The pump's foot closes the vacuum and carries everything. From underside and axis, panel at −y, in mm:
- housing bore 160, foot z 94, eight M8×55 from below on 188, O-ring 155×3
- stator stack on z 121, 150 to 160 across, pins 3 at x ±77.5
- bearing column 110 at z 105, four M5 on 94
- motor core 60.09×25 from z 69
- bearing support bore 41, stop z 58.15; its cover at z 37, four M3 on 50
- feedthrough 16 at x 43, two M3 32 apart
- ports, angle/height: outlet M24 180°/53, vent M8 45°/58, purge M12 135°/63, cable M12 90°/24, earth M5 300°/58
- board 123 wide, y −71.5 to 60.5, M3 posts at x ±48, y −40/47
- panel at y −72, M3 at x ±67.5, z 5/32.5
- floor plate 2 thick, M3 at x ±69, y −38/50

Atmosphere outside; a seized rotor twists it with 8 kN m. 1,500 a year.

One body has no joints of its own to leak, so I turn it from 6061-T6 and mill the rest. Motor and bearing seats share one axis.

The board's bay is milled from below, 126 mm wide with 12 mm corners that a long cutter can follow. Its ceiling at z 37 leaves 23.5 mm of metal round the bearing's bore.

The spigot is 159.9 mm across, 0.05 mm a side inside the housing. Its groove squeezes the 3 mm cord to 2.25 mm, a quarter. A channel 11 mm deep inside the spigot collects the exhaust, and an 18 mm drilling leads it to the outlet.

The bolt heads seat at z 56. That leaves 38 mm of grip and 17 mm of thread in the housing. In class 12.9 the eight bolts shear at about 20 kN m, against 8. The motor bore is 60.00 mm, so the core is held 0.09 mm tight.

The model, in FreeCAD:

```python
"""Base."""

import math
import FreeCAD as App
import Part
from FreeCAD import Vector

X, Y, Z = Vector(1, 0, 0), Vector(0, 1, 0), Vector(0, 0, 1)
FLIP = App.Rotation(X, 180)
PITCH = {3: 0.5, 4: 0.7, 5: 0.8, 8: 1.25, 10: 0.75, 12: 1.5, 24: 1.5}
WIDE_PLAY = 0.05
LEAD = 0.5  # lead-in chamfers
CORD = 2
GLAND_DEPTH = 1.5
BIG_DEPTH = 2.25
BIG_W = 4
BASE_R, BASE_H = 103, 94
FLAT_Y, FLAT_H = 72, 40
SPIGOT_TOP, DECK_Z, SEAL_Z = 121, 110, 101  # the spigot, the exhaust room in it, and its seal
KEY_D = 3
KEY_DEPTH = 7
KEY_HOLES = [(-77.5, 0), (77.5, 0)]
BAY_W, BAY_BACK, BAY_H, BAY_CORNER = 126, 62, 37, 12  # electronics bay
FLOOR_T, FLOOR_W, FLOOR_L, FLOOR_Y = 2, 152, 116, 8  # rebate for the bottom cover
FLOOR_HOLES = [(x, y) for x in (-69, 69) for y in (-38, 50)]
BOLT_R = 94
BOLTS = 8
BOLT_SEAT = 56
BOLT_WAY_D = 9
BOLT_HEAD_D = 14
MOUNT_R, MOUNT_PCR = 20.5, 25  # bores of the bearing supports
SHAFT_WAY_R, ROOM_R, ROOM_Z = 13, 28, 60.5  # motor room
WELL_X, WELL_W, WELL_CORNER = 37, 34, 11  # takes the slack of the motor's leads
FEED_X = 43
FEED_D = 16
FEED_SCREWS = 32
DUCT_R, DUCT_D, GAS_WAY_D = 65.5, 18, 6  # exhaust and vent drillings
PORT_SEAT = 101  # spot faces of the side ports
OUTLET_Z, OUTLET_BORE = 53, 19
VENT_ANGLE, VENT_Z, PURGE_ANGLE, PURGE_Z, GLAND_Z = 45, 58, 135, 63, 24  # at the back
EARTH_ANGLE, EARTH_Z, EARTH_SPOT, EARTH_SEAT = 300, 58, 15, 102
INLET_R = 75
STACK_R = 80  # bore that centres the stators
SPIGOT_R = STACK_R - WIDE_PLAY
LOWER_BEARING = (12, 28, 8)
LOWER_Z = 47.5
SUPPORT_LIP = 2.5
END_FLOAT = 0.15
CORE_R = 30
CORE_Z = 69
COLUMN_FOOT_R = 55
COLUMN_FOOT_T = 5
COLUMN_PCR = 47
COLUMN_Z = DECK_Z - COLUMN_FOOT_T
SHIM_Z = LOWER_Z + LOWER_BEARING[2]
MOUNT_TOP = SHIM_Z + SUPPORT_LIP + END_FLOAT
STUB_THREAD = 24
VENT_D = 8
PURGE_D = 12
PORTS = {"outlet": (180, OUTLET_Z, STUB_THREAD, 36, OUTLET_BORE, 56),  # angle, height, thread, spot face, bore, radius at which the bore ends
         "vent": (VENT_ANGLE, VENT_Z, VENT_D, 18, 5, DUCT_R), "purge": (PURGE_ANGLE, PURGE_Z, PURGE_D, 22, 8, 25),
         "gland": (90, GLAND_Z, 12, 22, 8, BAY_BACK - 1)}
PANEL_HOLES = [(x, y) for x in (-67.5, 67.5) for y in (5, 32.5)]
BOARD_HOLES = [(x, y) for x in (-48, 48) for y in (-40, 47)]


def turned(points):
    """The solid turned from the half section through (r, z) points."""
    corners = [Vector(r, 0, z) for r, z in points]
    half = Part.Face(Part.makePolygon(corners + corners[:1]))
    return half.revolve(Vector(0, 0, 0), Z, 360)


def rounded_block(x, y, z, width, length, height, corner):
    """A block centred on (x, y) and standing on z, with its upright edges rounded."""
    block = Part.makeBox(width, length, height, Vector(x - width / 2, y - length / 2, z))
    upright = [e for e in block.Edges if abs(e.Vertexes[0].Z - e.Vertexes[1].Z) > height / 2]
    return block.makeFillet(corner, upright)


def drill(place, d, depth):
    cylinder = Part.makeCylinder(d / 2, depth, Vector(0, 0, -depth))
    return cylinder.transformed(place.toMatrix())


def tap(place, d, depth):
    return [drill(place, d, depth), drill(place, d - PITCH[d], depth + 3 * PITCH[d])]


def at(x, y, z, rotation=App.Rotation()):
    return App.Placement(Vector(x, y, z), rotation)


def polar(r, angle):
    return r * math.cos(math.radians(angle)), r * math.sin(math.radians(angle))


def circle_of(r, count):
    return [polar(r, 360 * (k + 0.5) / count) for k in range(count)]


def radial(angle, r, z):
    """A place on a cylinder's side, with z pointing outward."""
    return at(0, 0, 0, App.Rotation(Z, angle)) * at(r, 0, z, App.Rotation(Y, 90))


def grooved(r, root, spans):
    return [p for z0, z1 in spans for p in ((r, z0), (root, z0), (root, z1), (r, z1))]


BOLT_HOLES = circle_of(BOLT_R, BOLTS)
COVER_HOLES = circle_of(MOUNT_PCR, 4)
COLUMN_HOLES = circle_of(COLUMN_PCR, 4)
FEED_HOLES = [(FEED_X, side * FEED_SCREWS / 2) for side in (-1, 1)]
TAP_DEPTH = {3: 8, 4: 6, 5: 13, 8: 19}
PORT_DEPTH = 19
BASE_SPIGOT = [(SPIGOT_R - 0.3, SPIGOT_TOP), (SPIGOT_R, SPIGOT_TOP - 1), (SPIGOT_R, BASE_H), (BASE_R, BASE_H)]
SEAL_GROOVE = [(SEAL_Z - BIG_W / 2, SEAL_Z + BIG_W / 2)]
MOTOR_BORE = [(INLET_R, SPIGOT_TOP), (INLET_R, DECK_Z), (COLUMN_FOOT_R + LEAD, DECK_Z), (COLUMN_FOOT_R, DECK_Z - LEAD), (COLUMN_FOOT_R, COLUMN_Z),
              (CORE_R + LEAD, COLUMN_Z), (CORE_R, COLUMN_Z - LEAD), (CORE_R, CORE_Z), (ROOM_R, CORE_Z), (ROOM_R, ROOM_Z), (SHAFT_WAY_R, ROOM_Z)]
DECK_WAYS = [(180, OUTLET_Z, DUCT_D), (VENT_ANGLE, VENT_Z - 4, GAS_WAY_D)]  # angle, lower end, diameter
LOWER_BORE = [(MOUNT_R + LEAD, 0), (MOUNT_R + LEAD, BAY_H), (MOUNT_R, BAY_H + 1), (MOUNT_R, MOUNT_TOP), (SHAFT_WAY_R, MOUNT_TOP)]

RELIEF_W = 2

base = turned([(BASE_R - LEAD, 0), (BASE_R, LEAD), *BASE_SPIGOT[::-1], *MOTOR_BORE, *LOWER_BORE[::-1]])

cuts = [
    turned(grooved(STACK_R, STACK_R - BIG_DEPTH, SEAL_GROOVE)),
    turned(grooved(ROOM_R, CORE_R + LEAD, [(CORE_Z, CORE_Z + RELIEF_W)])),
    Part.makeBox(2 * BASE_R, BASE_R, FLAT_H, Vector(-BASE_R, -FLAT_Y - BASE_R, 0)),
    rounded_block(0, (BAY_BACK - BASE_R) / 2, 0, BAY_W, BAY_BACK + BASE_R, BAY_H, BAY_CORNER),
    rounded_block(0, FLOOR_Y, 0, FLOOR_W, FLOOR_L, FLOOR_T, BAY_CORNER),
    rounded_block(WELL_X, 0, ROOM_Z, WELL_W, WELL_W, COLUMN_Z - ROOM_Z, WELL_CORNER),
]

feed = at(FEED_X, 0, BAY_H, FLIP)
cuts.append(drill(feed, FEED_D, ROOM_Z - BAY_H))
cuts.append(drill(feed, FEED_D + 3 * CORD, GLAND_DEPTH))

for x, y in BOLT_HOLES:
    cuts.append(drill(at(x, y, 0, FLIP), BOLT_HEAD_D, BOLT_SEAT))
    cuts.append(drill(at(x, y, 0, FLIP), BOLT_WAY_D, BASE_H))

for place in ([at(x, y, BAY_H, FLIP) for x, y in COVER_HOLES + FEED_HOLES + BOARD_HOLES]
              + [at(x, y, FLOOR_T, FLIP) for x, y in FLOOR_HOLES]
              + [at(x, -FLAT_Y, z, App.Rotation(X, 90)) for x, z in PANEL_HOLES]):
    cuts += tap(place, 3, TAP_DEPTH[3])

for place in [at(x, y, COLUMN_Z) for x, y in COLUMN_HOLES] + [radial(EARTH_ANGLE, EARTH_SEAT, EARTH_Z)]:
    cuts += tap(place, 5, TAP_DEPTH[5])
cuts.append(drill(radial(EARTH_ANGLE, BASE_R + 1, EARTH_Z), EARTH_SPOT, BASE_R + 1 - EARTH_SEAT))

for x, y in KEY_HOLES:
    cuts.append(drill(at(x, y, SPIGOT_TOP), KEY_D, KEY_DEPTH + 1))

for name, (angle, z, d, spot, bore, end) in PORTS.items():
    seat = radial(angle, PORT_SEAT, z)
    cuts.append(drill(radial(angle, BASE_R + 1, z), spot, BASE_R + 1 - PORT_SEAT))
    cuts += tap(seat, d, PORT_DEPTH)
    cuts.append(drill(seat, bore, PORT_SEAT - end))
    if name != "gland":
        cuts.append(drill(seat, d + 3 * CORD, GLAND_DEPTH))

for angle, z, d in DECK_WAYS:
    cuts.append(drill(at(*polar(DUCT_R, angle), DECK_Z), d, DECK_Z - z))

for tool in cuts:
    base = base.cut(tool)

result = base.removeSplitter()
Part.show(result)
```
